400,000 forearms a year, for a toy robot that is posed by hand. The part is the hand plus whatever joins it to the elbow; a separate two-piece cuff hides all but the hand.

Datum: the elbow's axis, along x, with the arm hanging down −z.

- Upper arm: a tongue 3 mm thick with a round end 7.6 mm across, which turns through 90 degrees on the axis. It holds the O-ring that brakes the joint.
- Pin: steel, 3 × 6.5 mm, headed, with a knurl that stands 0.1 mm proud under its head.
- Cuff: its inside is 7.8 mm wide along x. A 2 mm peg crosses it along x at z −7.6. Its wrist hole, z −10.7 to −11.8, is 2.95 (x) × 4.95 mm (y).

The hand should hold a small toy of 20 g, about 17 mm below the axis, which asks 3.3 N mm of the elbow. Expect drops and pulling.

The loads are tiny and the shape is busy, so this is one ABS moulding. It parts on the middle plane of the hand. One slide forms the two cross holes and another the grooves between the fingers.

At the top is a fork 6.2 mm wide, which fits the cuff. Its gap is 3.2 mm for the 3 mm tongue and leaves cheeks of 1.5 mm. They only guide, since the tongue's own ring makes the friction. The pin's knurl bites into the outer cheek. The fork's floor lies 0.2 mm below the tongue's round end.

A spine of 2.8 × 4.8 mm runs down through the wrist hole. The cuff's peg crosses it in a 2.15 mm hole, so the bond doesn't carry a pull on the cuff alone. A pull on the hand goes through spine and fork to the pin.

The hand is bent 18 degrees at the wrist. Four fingers, 2.5 mm thick, curl on a 5.3 mm radius against palm and thumb, which makes a hook for the toy.

The model, in CadQuery:

```python
"""Forearm. The hand, on a spine with the elbow's fork. The cuff hides spine and fork.
The origin is the shoulder's centre, 13 mm above the elbow's axis."""

import math
import cadquery as cq

DRAFT = 1
ELBOW_DROP = 13
PLAY = 0.2
ELBOW_PIN_D = 3
ELBOW_EYE_D = 7.6
TONGUE_T = 3
PEG_D = 2
BOND_GAP = 0.15
ELBOW_FORK_W, ELBOW_FORK_R, SPINE_T, SPINE_W, CUFF_PEG_Z = 6.2, 2.8, 2.8, 4.8, -20.6
WRIST_Z, WRIST_BEND, HAND_W, FINGERS_W, THUMB_W = -24.6, 18, 9.2, 8.6, 4.2
PALM = [(-1.4, -1.1), (0.7, -4.4), (1.3, -7.4), (4.6, -8.4), (5, -4), (4.6, 0.8)]
KNUCKLE_W, KNUCKLE = 5.6, [(3, -0.8), (3, -6.8), (6, -5.6), (5.7, -0.8)]
CURL_AT, CURL_R, FINGER_T, CURL_FROM, CURL_TO, FINGER_PITCH = (-1, -4), 5.3, 2.5, -38, -118, 2.2
THUMB, THUMB_T = [(1.4, -2.2), (-1.9, -2.5), (-4, -4.1)], 2.3


def rounded(points, r):
    """A polygon in the hand's plane with all corners rounded."""
    sketch = cq.Sketch().polygon([*points, points[0]]).vertices().fillet(r)
    return cq.Workplane("XZ").placeSketch(sketch)


def slot_arc(points, t):
    """A round-ended slot of width t in the hand's plane, along the arc through three points."""
    arc = cq.Edge.makeThreePointArc(*[cq.Vector(*p) for p in points])
    mids = [arc.positionAt(u) for u in (0, 0.5, 1)]
    ahead = [arc.tangentAt(u) * (t / 2) for u in (0, 0.5, 1)]
    right = [p + cq.Vector(d.y, -d.x) for p, d in zip(mids, ahead)]
    left = [p - cq.Vector(d.y, -d.x) for p, d in zip(mids, ahead)]
    return (
        cq.Workplane("XZ")
        .moveTo(right[0].x, right[0].y)
        .threePointArc(right[1], right[2])
        .threePointArc(mids[2] + ahead[2], left[2])
        .threePointArc(left[1], left[0])
        .threePointArc(mids[0] - ahead[0], right[0])
        .close()
    )


def pad(profile, width, edge):
    """A profile in the hand's plane, drawn to both sides with draft, its edges rounded."""
    return (
        profile.extrude(width / 2, taper=DRAFT)
        .mirror("XZ", union=True)
        .faces("|Y")
        .edges()
        .fillet(edge)
    )


def hand():
    """Palm, knuckle plate, thumb and four curled fingers, hanging from the wrist."""
    curl = [
        (CURL_AT[0] + CURL_R * math.cos(math.radians(a)), CURL_AT[1] + CURL_R * math.sin(math.radians(a)))
        for a in (CURL_TO, (CURL_TO + CURL_FROM) / 2, CURL_FROM)
    ]
    grooves = (
        cq.Workplane("ZY", origin=(CURL_AT[0], 0, CURL_AT[1]))
        .pushPoints([(CURL_R + FINGER_T / 2, y) for y in (-FINGER_PITCH, 0, FINGER_PITCH)])
        .circle(0.5)
        .revolve(360, (0, 0), (0, 1))
    )
    return (
        pad(slot_arc(curl, FINGER_T), FINGERS_W, 0.9)
        .cut(grooves)
        .union(pad(rounded(PALM, 1.2), HAND_W, 1))
        .union(pad(rounded(KNUCKLE, 0.9), KNUCKLE_W, 0.6))
        .union(pad(slot_arc(THUMB, THUMB_T), THUMB_W, 0.8))
    )


def fork(width, r, eye_d, pin_d, room=PLAY):
    """Two cheeks about a hinge pin along x, on a base. They only guide the tongue, and leave room under its eye."""
    floor = eye_d / 2 + room
    base = eye_d / 2 + 1.6
    return (
        cq.Workplane("YZ", origin=(-width / 2, 0, 0))
        .moveTo(r, 0)
        .threePointArc((0, r), (-r, 0))
        .lineTo(-r, -base)
        .lineTo(r, -base)
        .close()
        .extrude(width)
        .cut(cq.Workplane("XY").box(TONGUE_T + PLAY, 10, 2 * floor))
        .edges("%CIRCLE")
        .filter(lambda e: abs(e.Center().x) < width / 2 - 0.1)
        .chamfer(0.3)  # leads the tongue in
        .cut(cq.Workplane("YZ", origin=(-width, 0, 0)).circle(pin_d / 2).extrude(2 * width))
    )


spine_top = -ELBOW_DROP - ELBOW_EYE_D / 2 - 1
spine = (
    cq.Workplane("XY", origin=(0, 0, WRIST_Z - 2))
    .rect(SPINE_T, SPINE_W)
    .extrude(spine_top - (WRIST_Z - 2))
    .edges("|Z")
    .fillet(0.8)
)
cuff_peg_hole = cq.Workplane("YZ", origin=(-3, 0, CUFF_PEG_Z)).circle((PEG_D + BOND_GAP) / 2).extrude(6)

result = (
    hand()
    .rotate((0, 0, 0), (0, 1, 0), WRIST_BEND)
    .translate((0, 0, WRIST_Z))
    .union(spine)
    .union(fork(ELBOW_FORK_W, ELBOW_FORK_R, ELBOW_EYE_D, ELBOW_PIN_D).translate((0, 0, -ELBOW_DROP)))
    .cut(cuff_peg_hole)
)
```
